- Top piece of a lift mast's uppermost stage; 40 a year.
- Datum: x from the mast's middle, y from the stage's centreline, z = 0 at the uprights' sawn ends.
- Two uprights, each 60 wide and 100 deep, stand at x = ±282. Each end face has M6 threads at y = ±42.8, 16 deep.
- Outside each upright runs a chain sheave, from x = 344 to 380. The chain, 28 wide and 18 high, passes 4 mm below z = 0 at y = 0. It must not be able to climb over the sheave's rim, which is 10 mm below z = 0.
- A cable pulley begins at x = 382 and must stay free.
- With the mast down, the stage may settle on two 5 mm pads under this part. It then brings its own 125 kg and, as the carriage's 215 kg hangs on the chains over its sheaves, twice that: 555 kg. They meet the next stage's uprights at about x = ±220.
- Room: y = -60 to 70.

The crown ties the two upright heads together, keeps both chains on their sheaves and takes the pads. One flat plate covers all three: 6 mm S355, laser-cut and powder-coated, held by four M6 screws in the given threads.

The body is 624 mm wide, flush with the uprights' outer edges, and 119 mm deep. A 30 mm tongue on each side reaches out to x = 380, over the whole sheave but short of the cable pulley. To leave the groove, a chain would have to rise about 12 mm, and the tongue lets it rise 4.

If the stage settles, each pad pushes up with 2,720 N, 62 mm inside the screws. That is 169 N m on a section 119 x 6 mm, or 236 MPa, two thirds of the steel's yield strength of 355. The tongues' roots have 8 mm radii.

The part in CadQuery (millimetres):

```python
"""Crown. z = 0 is the plate's middle, 3 above the uprights' ends; the stage's centreline lies at y = TOP_Y = 80.3."""

import cadquery as cq

ROLLER_D, TRACK_PLAY = 70, 0.6
FLANGE_W = 60
FLANGE_T = 15
TRACK = ROLLER_D + TRACK_PLAY
FLANGE_Y = (TRACK + FLANGE_T) / 2  # from an upright's middle to a flange's
HALF_DEPTH = TRACK / 2 + FLANGE_T
NEST, STAGGER = 50, 30  # each stage stands this much further out, and further toward the forks
MIDDLE_X = 232
MIDDLE_Y = HALF_DEPTH
TOP_X = MIDDLE_X + NEST
TOP_Y = MIDDLE_Y + STAGGER
CROWN_T = 6
CHAIN_KEEPER_W = 30
SHEAVE_W = 36
LIFT_X = 362
CLEAR = {3: 3.4, 4: 4.5, 5: 5.5, 6: 6.6, 8: 9, 10: 11, 12: 13.5, 16: 17.5}  # ISO 273 clearance holes

edge, rear, front = TOP_X + FLANGE_W / 2, TOP_Y - HALF_DEPTH, TOP_Y + HALF_DEPTH
tongue, near, far = LIFT_X + SHEAVE_W / 2, TOP_Y - CHAIN_KEEPER_W / 2, TOP_Y + CHAIN_KEEPER_W / 2  # a tongue keeps each chain in its sheave

tongues = (
    cq.Workplane("XY", origin=(0, TOP_Y, 0))
    .box(2 * tongue, CHAIN_KEEPER_W, CROWN_T)
    .edges("|Z")
    .fillet(6)
)

crown = (
    cq.Workplane("XY", origin=(0, rear - 2, 0))
    .box(2 * edge, front + 16 - (rear - 2), CROWN_T, centered=(True, False, True))
    .edges("|Z")
    .fillet(4)
    .union(tongues)
    .edges("|Z")
    .edges(cq.selectors.BoxSelector((-edge - 1, near - 1, -CROWN_T), (edge + 1, far + 1, CROWN_T)))
    .fillet(8)
    .faces(">Z")
    .workplane(origin=(0, TOP_Y, 0))
    .rarray(2 * TOP_X, 2 * FLANGE_Y, 2, 2)
    .hole(CLEAR[6])
)

result = crown
```
